Four drives stand side by side in a robot hand's palm, 16.5 mm apart, and each needs a housing: 80 a year. The datum is the clutch shaft's axis at the rear face, with x toward the back of the hand and z toward the fingers. From the rear go in a 14 x 4 mm bearing, a 13.8 mm clutch ring (z = 4.3 to 12) and two 9 x 4 mm bearings. A 12.6 mm capstan rim turns at z = 22.3. The gearmotor's axis is at x = -15, with a 5 mm pilot and two M1.6 screws 10 mm apart along x. The palm frame lies at x = -23. A pulley on a 3 mm pin at x = 8.9, z = 26.8 turns the tendon onto the line x = 13.4, y = 5.5, and the stop for its sheath is screwed on at z = 38, with an M2 screw at x = 13.4, y = -2.5. The tendon pulls up to 100 N. Behind the rear face, two 2 mm dowels (x = -7.5, y = ±6) set a gear bridge, and two M1.6 screws (x = 10.5, y = ±4.5) hold it and the limit-switch board under it. The controller board lies 1 mm above x = 15.3, with its front edge at z = 40; two of the four housings carry it, each on M2 screws at y = 0, z = 2.25 and 21.

One milled block of 7075 holds everything that must line up. The bores step down from the rear, 14, 13.8, 9 and 7.5 mm, so one setting cuts them all and the clutch ring shares its axis with the bearings. The last step is a lip that stops the bearings.

The body is 16.2 mm wide, which leaves 0.3 mm between neighbours and a wall of 1.1 mm at the largest bore. A 4.5 mm wall carries the motor, with its screw heads sunk 1.8 mm, and ends in a foot with two M2 threads for the frame.

At the front, a shroud stands 0.3 mm off the capstan's rim and keeps a slack tendon in its groove. A spine holds the pulley's pin over 11.7 mm, with the pulley's middle only 1.2 mm out. From it an arm of 4.5 x 5.9 mm reaches to z = 38. The sheath's 100 N, 8.5 mm off the arm's middle, gives about 40 MPa beside the screw's hole.

The part in FreeCAD (millimetres):

```python
"""Drive housing."""

import FreeCAD as App
import Part
from FreeCAD import Vector

PX, PY, PZ = Vector(1, 0, 0), Vector(0, 1, 0), Vector(0, 0, 1)
NX, NY, NZ = Vector(-1, 0, 0), Vector(0, -1, 0), Vector(0, 0, -1)
SIDES = (1, -1)
PITCH = {1.6: 0.35, 2: 0.4, 2.5: 0.45, 3: 0.5, 4: 0.7, 5: 0.8}
TAP_RUNOUT = 3  # pitches of core hole under a blind thread
LEAD_IN = 0.3
NEST_PRESS = 0.008
LARGE_BEARING_OUTSIDE, LARGE_BEARING_WIDTH = 9, 4
INPUT_BEARING_OUTSIDE = 14
PIN_D = 3
OUTER_R = 4.5
PULLEY_RIM = 0.5
KEEPER_GAP = 0.3
KEEPER_R = OUTER_R + PULLEY_RIM + KEEPER_GAP  # a wall half a rope's width from the rim keeps a slack tendon in its groove
MODULE = 0.5
GEAR_TEETH = 30
CENTRES = MODULE * GEAR_TEETH
HOUSING_W, HOUSING_FOOT, HOUSING_TOP, MOTOR_WALL = 16.2, -23, 15.3, 4.5
MOTOR_PILOT = 5
MOTOR_PCD = 10
DOWELS = [(-CENTRES / 2, 6 * side) for side in SIDES]
DOWEL_D = 2
LIP, LIP_BORE = 0.8, 7.5
RING_D = 13.8
RING_Z = (4.3, 12)
BEARINGS_END = RING_Z[1] + 2 * LARGE_BEARING_WIDTH
BARREL_END = BEARINGS_END + LIP
CAPSTAN_R = 5.5
CAPSTAN_RIM_R = 6.3
CAPSTAN_Z = 22.3
SHROUD_R, SHROUD_END, SHROUD_GATE_X = CAPSTAN_RIM_R + KEEPER_GAP, 23.6, 1.5
SPINE_Y, SPINE_Z, KEEPER_Y = (-7.4, 4.3), (18, 30), 6.9
GUIDE = (8.9, CAPSTAN_R, CAPSTAN_Z + OUTER_R)  # the pulley that turns the tendon toward the fingers
TENDON_X = GUIDE[0] + OUTER_R
BEAM_Y = (-4.6, 8)
BEAM_Z = (38, 41)
BEAM_SCREW_Y = -2.5
BEAM_NECK_Y = (0, 3.2)
ARM_X, LEDGE_Y, LEDGE_H = (10.8, HOUSING_TOP), (-5.9, BEAM_Y[0] - 0.1), 1.5
LIMIT_SCREWS = [(10.5, 4.5 * side) for side in SIDES]
POST_Z = (MOTOR_WALL / 2, 21)
MOTOR_SCREWS = [(-CENTRES + side * MOTOR_PCD / 2, 0) for side in SIDES]
MOTOR_HEAD_SUNK = 1.8
HOUSING_SCREWS_Y = (5.5, -5.5)
# start, direction, diameter, depth, kind
HOUSING_HOLES = [((-CENTRES, 0, 0), PZ, MOTOR_PILOT, MOTOR_WALL, "ream"),
                 *(((x, y, 0), PZ, 3.3, MOTOR_HEAD_SUNK, "flat") for x, y in MOTOR_SCREWS),
                 *(((x, y, MOTOR_HEAD_SUNK), PZ, 1.8, MOTOR_WALL - MOTOR_HEAD_SUNK, "drill") for x, y in MOTOR_SCREWS),
                 *(((x, y, 0), PZ, 1.6, MOTOR_WALL, "tap through") for x, y in LIMIT_SCREWS),
                 *(((x, y, 0), PZ, DOWEL_D, MOTOR_WALL, "ream") for x, y in DOWELS),
                 *(((HOUSING_FOOT, y, MOTOR_WALL / 2), PX, 2, 4, "tap") for y in HOUSING_SCREWS_Y),
                 *(((HOUSING_TOP, 0, z), NX, 2, 4.7, "tap") for z in POST_Z),
                 ((GUIDE[0], SPINE_Y[1], GUIDE[2]), NY, PIN_D, SPINE_Y[1] - SPINE_Y[0], "ream"),
                 ((TENDON_X, BEAM_SCREW_Y, BEAM_Z[0]), NZ, 2, 5.7, "tap")]

LARGE_NEST = (LARGE_BEARING_OUTSIDE - NEST_PRESS) / 2
# radius, bottom, top
HOUSING_INSIDE = [(INPUT_BEARING_OUTSIDE / 2, 0, RING_Z[0]),
                  (RING_D / 2, RING_Z[0], RING_Z[1]),
                  (LARGE_NEST, RING_Z[1], BEARINGS_END),
                  (LIP_BORE / 2, BEARINGS_END, BARREL_END),
                  (SHROUD_R, BARREL_END, SHROUD_END)]


def about(width, middle=0):
    return middle - width / 2, middle + width / 2


def block(x, y, z):
    return Part.makeBox(x[1] - x[0], y[1] - y[0], z[1] - z[0], Vector(x[0], y[0], z[0]))


def rod(d, start, way, length):
    return Part.makeCylinder(d / 2, length, Vector(*start), way)


def rounded(x, y, z, axis, radius):
    """A block whose four edges along the axis are rounded: a milled pocket or a tenon."""
    shape = block(x, y, z)
    edges = [e for e in shape.Edges if abs(e.tangentAt(e.FirstParameter).dot(axis)) > 0.99]
    return shape.makeFillet(radius, edges)


def drill(shape, holes):
    for at, way, d, depth, kind in holes:
        shape = shape.cut(rod(d, at, way, depth))
        if kind == "tap":
            shape = shape.cut(rod(d - PITCH[d], at, way, depth + TAP_RUNOUT * PITCH[d]))
    return shape


def barrel():
    """Round toward the motor, square toward the fingers."""
    r = HOUSING_W / 2
    a, b = Vector(0, r, MOTOR_WALL), Vector(0, -r, MOTOR_WALL)
    c, d = Vector(r, -r, MOTOR_WALL), Vector(r, r, MOTOR_WALL)
    wire = Part.Wire([Part.Arc(a, Vector(-r, 0, MOTOR_WALL), b).toShape(),
                      Part.LineSegment(b, c).toShape(),
                      Part.LineSegment(c, d).toShape(),
                      Part.LineSegment(d, a).toShape()])
    return Part.Face(wire).extrude(Vector(0, 0, SHROUD_END - MOTOR_WALL))


part = block((HOUSING_FOOT, HOUSING_TOP), about(HOUSING_W), (0, MOTOR_WALL))
part = part.fuse(barrel()).removeSplitter()
part = part.fuse(block((SHROUD_R + 0.1, HOUSING_TOP), SPINE_Y, SPINE_Z)).removeSplitter()
part = part.fuse(block((HOUSING_W / 2, HOUSING_TOP), (SPINE_Y[1], KEEPER_Y), (SPINE_Z[0], GUIDE[2]))).removeSplitter()
part = part.cut(rod(2 * KEEPER_R, (GUIDE[0], SPINE_Y[1], GUIDE[2]), PY, HOUSING_W)).removeSplitter()  # keeper of the guide pulley
part = part.cut(rounded((SHROUD_GATE_X, GUIDE[0] + 1.5), (SPINE_Y[1], HOUSING_W), about(2 * KEEPER_R, GUIDE[2]), PY, 1.55)).removeSplitter()
part = part.fuse(block(ARM_X, (LEDGE_Y[0], BEAM_NECK_Y[0]), (SPINE_Z[1], BEAM_Z[0]))).removeSplitter()  # holds the sheath's stop so far forward that a spanner reaches its adjusting screw ahead of the controller board
part = part.fuse(block(ARM_X, LEDGE_Y, (BEAM_Z[0], BEAM_Z[0] + LEDGE_H))).removeSplitter()
for r, z0, z1 in HOUSING_INSIDE:
    part = part.cut(rod(2 * r, (0, 0, z0), PZ, z1 - z0))
part = part.cut(Part.makeCone(INPUT_BEARING_OUTSIDE / 2 + LEAD_IN, INPUT_BEARING_OUTSIDE / 2, LEAD_IN))
part = drill(part, HOUSING_HOLES)

result = part.removeSplitter()
Part.show(result)
```
